On a robot's gripper plate, this bracket carries a pair of toothed hooks that hold a tote's rim, and their gear motor. Measured along the rim from the latch's middle, the hooks pivot on M5 shoulder screws at ±26 mm, 24 mm above the plate; they are 5 mm thick and turn 0.5 mm in front of the bracket's face. The motor's shaft is at −50 mm on the same level; its body behind the bracket reaches down to 8 mm above the plate, and it has M3 threads 24 mm to the left and 9 mm to the right of the shaft, 9 mm above and below. A 4 mm pin at −29 mm, 9.8 mm above the plate, stops the hooks. The plate's 5.5 mm holes for the foot lie at −68 and 24 mm, 26 mm behind the face, where the screw heads below clear the tote's rim. When the gripper is home, a rubber buffer presses on the bracket at the middle, 40 mm above the plate, with up to 200 N. Two latches may carry the whole 35 kg; 1,600 brackets a year.

An upright face for pivots and motor plus a foot on the plate is an angle, so I saw standard 40 × 40 × 6 mm 6063 angle to 122 mm and drill it in a jig. Its 40 mm leg ends just where the buffer arrives.

Two latches sharing 35 kg take 172 N each. That acts only 3 mm in front of the face, so the tipping moment is 0.5 N m, and the foot screws, 26 mm behind, see about 20 N.

The motor hangs 2 mm above the foot, which leaves no room for nuts or screw heads. The foot is therefore tapped M5, and its screws come up through the plate. The motor's M3 screws are countersunk in the front face, because the hooks and their pinion turn close to it. A 7 mm hole passes the shaft, and the stop pin is a press fit.

The part in build123d (millimetres):

```python
"""Latch bracket. X runs along the rim from the latch's middle, Y up from the hooks' pivots, 24 mm above the plate, and Z outward from the face."""

from functools import cache
from math import atan2, cos, degrees, radians, sin
from build123d import *

MODULE = 2
ANGLE, ANGLE_T = 40, 6
LATCH_RISE = 24
LATCH_SPAN = (-84, 38)
WING_TEETH = 26
LATCH_TEETH = 12
WING_U = MODULE * WING_TEETH / 2
PINION_U = -WING_U - MODULE * LATCH_TEETH
WING_BACK, LATCH_STOP_UP, LATCH_STOP_D = [(-6.5, -24), (8, -4)], 13.5, 4
LATCH_FEET, GEARBOX_HOLES = (-68, 24), [(u, v) for u in (-24, 9) for v in (-9, 9)]
FOOT_HOLE = 26
UP = (0, 0, 1)
DOWN = (0, 0, -1)
NORTH = (0, 1, 0)
BOTH = (-1, 1)
TIGHT = 0.02
ON_BASE = (Align.CENTER, Align.CENTER, Align.MIN)
CLEAR = {3: 3.4, 4: 4.5, 5: 5.5, 6: 6.6, 8: 8.5, 12: 13}


def block(x0, x1, y0, y1, z0, z1, mode=Mode.ADD):
    with Locations(((x0 + x1) / 2, (y0 + y1) / 2, (z0 + z1) / 2)):
        Box(abs(x1 - x0), abs(y1 - y0), abs(z1 - z0), mode=mode)


def polar(radius, angle, about=(0, 0)):
    return (about[0] + radius * cos(radians(angle)), about[1] + radius * sin(radians(angle)))


def level(points, z):
    return [(x, y, z) for x, y in points]


def shifted(points, by):
    return [(x + by[0], y + by[1]) for x, y in points]


def facing(point, way):
    return Plane(point, z_dir=way).location


def rods(d, length, points, way=UP, mode=Mode.ADD):
    with Locations(*[facing(point, way) for point in points]):
        Cylinder(d / 2, length, align=ON_BASE, mode=mode)


def holes(d, depth, points, way=UP):
    rods(d, depth, points, way, Mode.SUBTRACT)


def countersinks(m, points, way=UP, below=0):
    """For the head of ISO 10642, so far below the face."""
    head = 1.12 * m + below
    with Locations(*[facing(point, way) for point in points]):
        Cone(head, 1, head - 1, align=ON_BASE, mode=Mode.SUBTRACT)


def sunk_holes(m, depth, points, way=UP, below=0):
    holes(CLEAR[m], depth, points, way)
    countersinks(m, points, way, below)


def angle_bar(x0, x1, foot, screws, back, hole):
    block(x0, x1, foot, foot + ANGLE, -ANGLE_T, 0)
    block(x0, x1, foot, foot + ANGLE_T, -ANGLE, 0)
    holes(hole, ANGLE_T, [(u, foot, -back) for u in screws], NORTH)


def latch_stop():
    """The driven wing's back lies on this pin when the hooks are shut; the motor's counts start from it."""
    (x0, y0), (x1, y1) = WING_BACK
    slope = degrees(atan2(y1 - y0, x1 - x0))
    x, y = polar(LATCH_STOP_D / 2, slope - 90, polar(LATCH_STOP_UP, slope, WING_BACK[0]))
    return (-WING_U - x, y)


@cache
def make_latch_bracket():
    with BuildPart() as bracket:
        angle_bar(*LATCH_SPAN, -LATCH_RISE, LATCH_FEET, FOOT_HOLE, 5)
        holes(LATCH_STOP_D - TIGHT, ANGLE_T, level([latch_stop()], 0), DOWN)
        holes(5, ANGLE_T, [(s * WING_U, 0, 0) for s in BOTH], DOWN)
        holes(7, ANGLE_T, [(PINION_U, 0, 0)], DOWN)
        sunk_holes(3, ANGLE_T, level(shifted(GEARBOX_HOLES, (PINION_U, 0)), 0), DOWN)
    return bracket.part


result = make_latch_bracket()
```
